We need the dark face piece that holds a small drone's two forward stereo cameras and hides their bodies. Datum: x from the centreline, y aft, z up, in mm.

It sits on the drone's nose, an upright cylinder of 58 radius whose foremost line is at y -1. Below z 34 the nose curves back, by 2.5 at z 29.3. It parts at z 37: the piece is glued to the frame below, and the screwed top shell is lowered behind it later. The nose has two round openings, 11.9 across, at x ±21, z 35.3, open to y 3.45; behind them is room for a camera to y 9. Each camera is 5 x 5, with a lens barrel 3.5 across and 1.75 long, and looks straight ahead. A coloured trim ring goes round each lens: 9.4 outside, 7.4 inside, 1.0 thick, with a small moulding mark on its rim. A light window lies below the middle, x ±6.3, up to z 36.95.

Stand no more than 5 ahead of the nose, and stay below z 43. The only loads are handling and sun. Yearly need: 100,000.

This is a show piece that must also set two cameras parallel, so one moulding carries both. I mould it in gloss black PC from a polished cavity; the colour comes with the material and needs no paint.

The front is a cylinder of 95 mm radius, flatter than the nose, out to x ±20. From there each eye's rim ends flat at y 0, up to 1.7 mm ahead of that cylinder. The piece is therefore 1.1 mm thick in the middle and about 3 mm at the eyes' centres, where the depth is needed. Its back follows the nose with 0.05 mm for glue on the frame; above z 37 this gap stays dry, so that the top shell can slide in and come off.

The outer side of each flat rim widens toward the back by 1°, from 11.79 mm across at y 0, in line with the eye's side behind it. A rim that only carried the 11.75 mm barrel forward would narrow toward the back. That would be an undercut of 0.03 mm in the polished cavity, with a ledge of up to 0.08 mm behind it, and it would scuff the gloss.

An 11.75 mm barrel behind each eye enters the nose's opening and locates the visor. In front, a 9.5 mm recess takes the trim ring, a low 7.3 mm boss centres it, and a slot above leaves room for its moulding mark. The lens passes through a 3.6 mm hole, and the camera is bonded to a flat seat at y 3.6. Between the eyes the lower edge stays at z 37, over the light window.

CAD program (build123d, mm):

```python
"""Visor."""

import math
from build123d import *

DRAFT = 1.0
GLUE = 0.05  # bond line
SIDES = (1, -1)  # left, right
SEAM = 37.0  # top shell on the frame
NOSE_R, NOSE_TIP = 58.0, -1.0  # the nose in plan
NOSE_PROFILE = [(3.2, 28.5), (0.9, 31.2, 5), (0.1, 34.5, 12), (0, SEAM), (0.3, 52)]  # set-back, height
EYE_X, EYE_Z, EYE_R, EYE_SEAT = 21.0, 35.3, 5.95, 2.3
EYE_RING_D = 9.4
EYE_RING_BORE = 7.4
EYE_BACK = 3.6
VISOR_R, VISOR_TIP, VISOR_TOP = 95.0, -2.15, 41.25
LENS_D = 3.5


def spot(along, u, v, w):
    """A point of an outline (u, v) that lies at w along "x", "y" or "z"."""
    return Vector({"x": (w, u, v), "y": (u, w, v), "z": (u, v, w)}[along])


def outline(corners, w, along="z", inset=0.0):
    """A closed outline through corners (u, v) or (u, v, radius), moved inward by inset. w is its level, or rows (v, level)."""
    points = [Vector(c[0], c[1]) for c in corners]
    ring = list(zip(points[-1:] + points[:-1], points, points[1:] + points[:1]))
    sense = math.copysign(1, sum(p.cross(q).Z for _, p, q in ring))
    runs = []
    for (before, p, after), corner in zip(ring, corners):
        a, b = (p - before).normalized(), (after - p).normalized()
        inward = Vector(-a.Y - b.Y, a.X + b.X) * (sense / (1 + a.dot(b)))
        p, turn = p + inward * inset, math.atan2(a.cross(b).Z, a.dot(b))
        r = max(corner[2] - inset * sense * math.copysign(1, turn), 0.1) if len(corner) > 2 else 0
        reach, bulge = r * abs(math.tan(turn / 2)), r * (1 / math.cos(turn / 2) - 1)
        runs.append([spot(along, q.X, q.Y, between(w, q.Y) if isinstance(w, list) else w) for q in ([p - a * reach, p + (b - a).normalized() * bulge, p + b * reach] if r else [p])])
    edges = []
    for run, following in zip(runs, runs[1:] + runs[:1]):
        if len(run) == 3:
            edges.append(Edge.make_three_point_arc(*run))
        if (following[0] - run[-1]).length > 1e-6:
            edges.append(Edge.make_line(run[-1], following[0]))
    return Wire(edges)


def slab(corners, start, end, draft=0.0, along="z", inset=0.0):
    """An outline extruded from start to end; it narrows by the draft on its way."""
    first = outline(corners, start, along, inset)
    if not draft:
        return Solid.extrude(Face(first), spot(along, 0, 0, end - start))
    return Solid.make_loft([first, outline(corners, end, along, inset + abs(end - start) * slope(draft))], ruled=True)


def peg(u, v, d, start, end, draft=0.0, along="z"):
    """A round boss or hole, d across at start; it narrows by the draft on its way."""
    length, on = abs(end - start), Plane(spot(along, u, v, start), z_dir=spot(along, 0, 0, end - start))
    return Solid.make_cone(d / 2, d / 2 - length * slope(draft), length, on) if draft else Solid.make_cylinder(d / 2, length, on)


def turned(profile, along="z", at=(0, 0), inset=0.0):
    """A profile of (radius, place along the axis) revolved about that axis."""
    plane, corners = {"x": ("z", [(c[1], c[0], *c[2:]) for c in profile]), "y": ("z", profile), "z": ("y", profile)}[along]
    return Solid.revolve(Face(outline(corners, 0, plane, inset)), 360, Axis((0, 0, 0), spot(along, 0, 0, 1))).moved(Location(spot(along, *at, 0)))


def slope(degrees):
    return math.tan(math.radians(degrees))


def rect(u0, u1, v0, v1, r=0):
    return [(u, v, r) if r else (u, v) for u, v in ((u0, v0), (u1, v0), (u1, v1), (u0, v1))]


def whole(half):
    """An outline from its half on the positive side."""
    return [*half, *((-c[0], *c[1:]) for c in reversed(half) if c[0])]


def between(rows, x):
    """The second column of rows at x, on straight lines."""
    x = min(max(x, rows[0][0]), rows[-1][0])
    return next(a[1] + (b[1] - a[1]) * (x - a[0]) / (b[0] - a[0]) for a, b in zip(rows, rows[1:]) if x <= b[0])


def nose(inset=0.0):
    """All that lies behind the rounded front of both shells."""
    profile = [(0, 20), (NOSE_R - 6, 20), *((NOSE_R - c[0], *c[1:]) for c in NOSE_PROFILE), (0, NOSE_PROFILE[-1][1])]
    front = turned([(max(c[0] - inset, 0), *c[1:]) for c in profile], at=(0, NOSE_TIP + NOSE_R))
    return front.rotate(Axis((0, NOSE_TIP + NOSE_R, 0), (0, 0, 1)), 90)


bridge = whole([(EYE_X, VISOR_TOP - 0.05), (EYE_X, EYE_Z - EYE_R + 0.3), (17.3, 30.8), (12.6, SEAM, 5.5)])
with BuildPart() as visor:
    add(slab(bridge, 6, -3, DRAFT, "y", -0.08))
    add([peg(side * EYE_X, EYE_Z, 2 * EYE_R + 0.2, 9, -3, DRAFT, "y") for side in SIDES])
    # the eyes' drafted sides run on past the curved front, to flat rims at y 0
    add(peg(0, VISOR_TIP + VISOR_R, 2 * VISOR_R, 20, 50).fuse(slab(rect(-30, 30, 25, 45), 0, 10, along="y")), mode=Mode.INTERSECT)
    add(nose(-GLUE), mode=Mode.SUBTRACT)
    for side in SIDES:
        x = side * EYE_X
        add(peg(x, EYE_Z, 2 * EYE_R - 0.15, 0.5, EYE_SEAT + 1.1, DRAFT, "y"))  # enters the nose; it starts inside the eye, clear of the rim
        add(peg(x, EYE_Z, EYE_RING_D + 2 * GLUE, EYE_SEAT, -4, -DRAFT, "y"), mode=Mode.SUBTRACT)
        add(slab(rect(x - 0.8, x + 0.8, EYE_Z, EYE_Z + EYE_RING_D / 2 + 0.5, 0.3), EYE_SEAT, -4, -DRAFT, "y"), mode=Mode.SUBTRACT)  # room for the ring's gate mark
        add(slab(rect(x - 2.8, x + 2.8, EYE_Z - 2.8, EYE_Z + 2.8, 0.4), EYE_BACK, 10, -DRAFT, "y"), mode=Mode.SUBTRACT)
        add(peg(x, EYE_Z, EYE_RING_BORE - 2 * GLUE, EYE_SEAT, EYE_SEAT - 0.6, DRAFT, "y"))  # centres the ring
        add(peg(x, EYE_Z, 5.4, EYE_SEAT + 0.5, EYE_BACK, 0, "y"))  # seat of the camera
        add(peg(x, EYE_Z, LENS_D + 2 * GLUE, 0, 8, 0, "y"), mode=Mode.SUBTRACT)

result = visor.part
```
